- Panel that closes the rear of a tipping box, keeps soil and logs in, and swings or lifts away.
- Datum: the floor's top face and the panel's load-side face.
- Side walls: 1,416 mm apart inside, about 270 mm high at the rear.
- At each end a 35 mm square hollow post stands upright against the panel's back. The posts carry the pivot rods.
- Rod axes: 45 mm behind the load-side face, 30 and 235 mm above the floor. The panel swings rearward about the upper one and must clear the floor.
- Load: 1.9 kN spread over the face, if the box is tipped with the gate shut.
- The load must slide past without catching.
- Rain must not stand in it or in the posts.
- 1,000 a year.

A flat 3 mm sheet would fold under 1.9 kN over the 1,377 mm between the posts' centres. I bend it into a channel, 260 mm high, with 42 mm rims and 15 mm returns. The bending moment of 327 N m then gives about 58 MPa in S235. Laser and press brake make it without dies.

The rims point rearward, so the load meets a smooth face. The length is 1,412 mm, 2 mm free at each wall.

The lower edge sits 6 mm above the floor. As the panel swings, its front corner first dips, and about 2.6 mm is left at the lowest point. A smaller gap would soon scrape.

An 8 mm hole in the lower rim under each post drains the hollow tube.

The model, in CadQuery:

```python
"""Tailgate. Its load-side face lies on y = 0, and its lower edge on z = 0, 6 mm above the floor."""

import cadquery as cq

T = 3
WIDTH = 1500
RIM, HEM = 42, 15  # the rims of this panel and of the side walls, and their returns
SIDE_X = WIDTH / 2 - RIM
DRAIN = 8  # holes that let water out of the lower rim
STIFFENER = 35
GATE_W = 2 * SIDE_X - 4
GATE_H = 260

inside = (
    cq.Workplane("XY", origin=(0, T, T))
    .box(GATE_W, RIM - 2 * T, GATE_H - 2 * T, centered=(True, False, False))
    .edges("|X")
    .fillet(T)
)
opening = cq.Workplane("XY", origin=(0, RIM / 2, HEM)).box(
    GATE_W, RIM, GATE_H - 2 * HEM, centered=(True, False, False)
)
drains = (
    cq.Workplane("XY", origin=(0, RIM / 2, 0))
    .rarray(GATE_W - STIFFENER, 1, 2, 1)  # under the posts
    .circle(DRAIN / 2)
    .extrude(T)
)

gate = (
    cq.Workplane("XY")
    .box(GATE_W, RIM, GATE_H, centered=(True, False, False))
    .edges("|X")
    .fillet(2 * T)
    .cut(inside)
    .cut(opening)
    .cut(drains)
)

result = gate
```
